This fitting joins the shin tube of a prosthetic leg to the foot, lets a prosthetist tilt the foot by 7° each way and turn it to any toe-out, and then holds both settings. The foot carries a dome of 22 mm radius with a standard inverted pyramid: 16.5 mm square at its head, its corners turned to a diameter of 20 mm, 11 mm high, faces at 14°, its head 30.6 mm above the dome's centre. Four M8 x 14 set screws, square to those faces, bear on them 26.8 mm above that centre. On the same axis stands an aluminium tube, 30 mm outside and 25.4 mm inside. Every step of a heavy wearer brings 1600 N and a bending moment of 280 N m, in sweat and rain. Fifty are made a year.

Thread, seat and grip all work hard in a small space, so I use 420 stainless, tempered to 28 HRC, turned and then milled.

A spherical seat of 22 mm radius rests on the dome. At 7° the pyramid's head reaches 30.6 sin 7° + 8.25 cos 7° = 11.9 mm from the axis, so the opening is a rounded square of 24.6 mm. Inside a 38 mm outside diameter, that leaves each set screw about 7 mm of thread.

The tube stands on a ledge 34.6 mm above the dome's centre, clear of the tilted pyramid, in a bore 23 mm deep. Round it the wall is 1.75 mm, thin enough to be drawn shut by one M5 screw in a lug across a 1.5 mm slit. If the tube helped nothing, 280 N m would bend this slit ring with about 220 MPa, which the tempered steel bears. The whole clamp is 42 mm long.

CAD program (CadQuery, mm):

```python
"""Ankle clamp."""

import math
import cadquery as cq

CLEAR = {2: 2.2, 2.5: 2.7, 3: 3.4, 4: 4.3, 5: 5.3, 6: 6.4, 8: 8.4}
LEAD_IN = 0.4


def polar(r, angle):
    return r * math.cos(math.radians(angle)), r * math.sin(math.radians(angle))


DOME_R, POST_D = 22, 20
PYRAMID_H = 11
PYRAMID_W = 16.5
PYRAMID_ANGLE = 14
RIM_Z, RECEIVER_D = 15.6, 38
OPENING_W, OPENING_R = 24.6, 9.4  # the pyramid tilts in a rounded square, which leaves each set screw 7 mm of thread, and 5 at full tilt
GRIP_Z = 26.8
LAND_Z = math.sqrt(DOME_R ** 2 - (POST_D / 2) ** 2)
PYRAMID_TOP = LAND_Z + PYRAMID_H
TUBE_D = 30
TUBE_SEAT = 19
ANKLE_CLAMP = 42  # length
WAIST_D, WAIST_Z, STEP_D = 33.5, 22, 35.5
LUG_W, LUG_OUT, LUG_H, LUG_R, PINCH_Y, PINCH_SEAT = 20, 25, 12, 3.5, 19.5, 8
SLIT_W, SLIT_SAW_D, SLIT_SAW_AT = 1.5, 63, (-18, 11)  # the saw's centre: y, and z beyond the clamp's end

end = RIM_Z + ANKLE_CLAMP
step = RIM_Z + WAIST_Z
lug_z = end - LUG_H
screw_z = end - LUG_H / 2


def pyramid_half(z):
    return PYRAMID_W / 2 - (PYRAMID_TOP - z) * math.tan(math.radians(PYRAMID_ANGLE))


# the turned outside, from the rim up to the lug
body = (
    cq.Workplane("XZ")
    .polyline([
        (0, RIM_Z),
        (RECEIVER_D / 2 - 1.5, RIM_Z),
        (RECEIVER_D / 2, RIM_Z + 4),
        (RECEIVER_D / 2, RIM_Z + 14),
        (STEP_D / 2, RIM_Z + 17),
        (STEP_D / 2, step - 1.2),
        (WAIST_D / 2, step),
        (WAIST_D / 2, lug_z),
        (0, lug_z),
    ])
    .close()
    .revolve(360, (0, 0, 0), (0, 1, 0))
)

# the band with its lug
lug = (
    cq.Workplane("XY", origin=(0, 0, lug_z))
    .center(0, -LUG_OUT / 2)
    .rect(LUG_W, LUG_OUT)
    .extrude(LUG_H)
    .edges("|Z and <Y")
    .fillet(3)
)
band = (
    cq.Workplane("XY", origin=(0, 0, lug_z))
    .circle(WAIST_D / 2)
    .extrude(LUG_H)
    .union(lug)
    .edges("|Z")
    .filter(lambda e: -WAIST_D / 2 < e.Center().y < -1)
    .fillet(LUG_R)
)
body = body.union(band)

# the tube's bore, with its lead-in
tube = (
    cq.Workplane("XY", origin=(0, 0, RIM_Z + TUBE_SEAT))
    .circle(TUBE_D / 2)
    .extrude(ANKLE_CLAMP - TUBE_SEAT)
)
body = (
    body.cut(tube)
    .faces(">Z")
    .edges(cq.selectors.NearestToPointSelector((0, 0, end)))
    .chamfer(LEAD_IN)
)

# the spherical seat, and the opening for the pyramid
opening = (
    cq.Workplane("XY")
    .rect(OPENING_W, OPENING_W)
    .extrude(RIM_Z + TUBE_SEAT)
    .edges("|Z")
    .fillet(OPENING_R)
)
body = body.cut(cq.Workplane("XY").sphere(DOME_R)).cut(opening)

# the holes of the four set screws, whose tips bear on the pyramid
out = polar(1, -PYRAMID_ANGLE)
set_screw = (
    cq.Workplane(cq.Plane((pyramid_half(GRIP_Z), 0, GRIP_Z), (0, 1, 0), (out[0], 0, out[1])))
    .circle(8 / 2)
    .extrude(RECEIVER_D / 2)
)
for turn in range(0, 360, 90):
    body = body.cut(set_screw.rotate((0, 0, 0), (0, 0, 1), turn))

# the sawn slit
saw = (
    cq.Workplane("YZ", origin=(-SLIT_W / 2, SLIT_SAW_AT[0], end + SLIT_SAW_AT[1]))
    .circle(SLIT_SAW_D / 2)
    .extrude(SLIT_W)
)
body = body.cut(saw)

# the pinch screw: clearance on one side, thread on the other, and the seat of its head
pinch = cq.Workplane("YZ", origin=(0, -PINCH_Y, screw_z))
body = (
    body.cut(pinch.circle(CLEAR[5] / 2).extrude(LUG_W))
    .cut(pinch.circle(5 / 2).extrude(-LUG_W))
    .cut(pinch.workplane(offset=PINCH_SEAT).circle(9 / 2).extrude(LUG_W))
)

result = body
```
